Sawdust must stay out of a greased press, and this part closes the top of it. The press's body is 40 mm in diameter with a 1 mm chamfer, and has a 25 mm bore. Measured down from the mouth, the bore has a groove 26 mm in diameter from 5 to 7 mm. A 6 mm pin crosses the whole bore on a diameter, its axis at 5.5 mm, and stays in place when the part goes in or out. A cam turns from 9 mm down. Nothing loads the part. The user takes it out now and then with a fingernail or screwdriver to grease the cam, and wants to add a drop of oil without removing it. It meets oil, grease and cold workshops. Plan for 3,000 a year.

A part that snaps in, resists oil and bends repeatedly suits injection-moulded polypropylene, and 3,000 a year pays for a simple mould. For cold workshops it must be the impact copolymer, as the homopolymer turns brittle near 0 °C and the fingers could crack.

A shallow dome, 32 mm across and 5 mm high, sits on the flat of the mouth. Below it a skirt of 24.8 mm enters the bore for 7.5 mm, so it ends 1.5 mm above the cam. Four slits, 8 mm wide, cut the skirt into fingers. Two of them straddle the pin, and with four the part fits at any quarter turn.

Each finger has a bead that stands 0.35 mm beyond the bore and springs into the groove. The bead is ramped gently below for pushing in and more steeply above, so it holds but lets go when prised. A plain rim would give nothing to prise by: it lies flat on the mouth and lifts only about 0.1 mm before the bead catches. So the rim has a notch in its underside for a fingernail or screwdriver, 8 mm wide, 1 mm high and 2 mm deep from the edge, which still leaves 1.5 mm of rim on the mouth. As a flat strip, a 1.2 mm finger bending 0.35 mm over 5 mm strains 2.5 %; its curve adds to that, and polypropylene has room for it.

A 3 mm hole in the middle takes the oil. Left open, it would let sawdust fall in, so a bought push-in NBR plug for a 3 mm hole in a 1.8 mm wall closes it, and is pulled out for oiling. The pin passes 5.7 mm below the wall, so the plug's tail must be shorter than that.

The part in FreeCAD (millimetres):

```python
"""Cap."""

from math import radians, sqrt, tan

import FreeCAD as App
import Part
from FreeCAD import Vector

EDGE = 0.5
CHAMFER = 1
DRAFT = 1
CHAMBER_D = 25
CAP_D, CAP_RIM, CAP_H, CAP_HOLE = 32, 2, 5, 3  # an NBR plug closes the oil hole
CAP_WALL, PLUG_D, PLUG_L, PLUG_WALL = 1.8, 24.8, 7.5, 1.2
FINGERS, FINGER_GAP = 4, 8  # they straddle the stop pin
BEAD = 0.35
BEAD_AT = 5
NOTCH_W, NOTCH_H, NOTCH_DEPTH = 8, 1, 2  # a fingernail or screwdriver prises here


def sag(radius, width):
    """How deep a ball of that radius sinks to leave a hollow of that width."""
    return radius - sqrt(radius**2 - width**2 / 4)


def cap_shell():
    """The dome and its beaded skirt."""
    plug, crest, rise = PLUG_D / 2, CHAMBER_D / 2 + BEAD, CAP_H - CAP_RIM
    dome = (CAP_D**2 / 4 + rise**2) / (2 * rise)
    root = plug - PLUG_WALL
    ceiling = CAP_H - CAP_WALL
    under = ceiling - sag(dome - CAP_WALL, 2 * root)
    hole_top = Vector(CAP_HOLE / 2, 0, CAP_H - sag(dome, CAP_HOLE))
    hole_bottom = Vector(CAP_HOLE / 2, 0, ceiling - sag(dome - CAP_WALL, CAP_HOLE))
    skirt = [
        Vector(CAP_D / 2, 0, CAP_RIM),
        Vector(CAP_D / 2, 0, 0),
        Vector(plug, 0, 0),
        Vector(plug, 0, -BEAD_AT),
        Vector(crest, 0, -BEAD_AT - EDGE),
        Vector(plug - EDGE / 2, 0, -PLUG_L),
        Vector(root + EDGE / 2, 0, -PLUG_L),
        Vector(root, 0, under),
    ]
    outside = Part.Arc(
        hole_top, Vector(CAP_D / 4, 0, CAP_H - sag(dome, CAP_D / 2)), skirt[0]
    )
    inside = Part.Arc(
        skirt[-1],
        Vector(root / 2, 0, ceiling - sag(dome - CAP_WALL, root)),
        hole_bottom,
    )
    profile = Part.Wire(
        [
            outside.toShape(),
            *Part.makePolygon(skirt).Edges,
            inside.toShape(),
            Part.makeLine(hole_bottom, hole_top),
        ]
    )
    shell = Part.Face(profile).revolve(Vector(0, 0, 0), Vector(0, 0, 1), 360)
    # the rim of the dome and the root of the skirt
    box = App.BoundBox(-1, -1, EDGE, 1, 1, CAP_RIM + EDGE)
    edges = [e for e in shell.Edges if box.isInside(e.CenterOfMass)]
    return shell.makeFillet(CHAMFER, edges)


def drafted_block(length, width, height):
    """A block on the XY plane, centred on Z, that narrows upwards."""
    x, y, inset = length / 2, width / 2, height * tan(radians(DRAFT))
    block = Part.makeWedge(
        -x, 0, -y, inset - y, inset - x, x, height, y, y - inset, x - inset
    )
    return block.rotated(Vector(0, 0, 0), Vector(1, 0, 0), 90)


gap = drafted_block(4 * PLUG_WALL, FINGER_GAP, PLUG_L - EDGE).translated(
    Vector(PLUG_D / 2, 0, -PLUG_L)
)
gaps = [
    gap.rotated(Vector(0, 0, 0), Vector(0, 0, 1), i * 360 / FINGERS)
    for i in range(FINGERS)
]

# in the underside of the rim, short of the bore
notch = drafted_block(2 * NOTCH_DEPTH, NOTCH_W, NOTCH_H).translated(
    Vector(CAP_D / 2, 0, 0)
)

result = cap_shell().cut(gaps).cut(notch).removeSplitter()
Part.show(result)
```
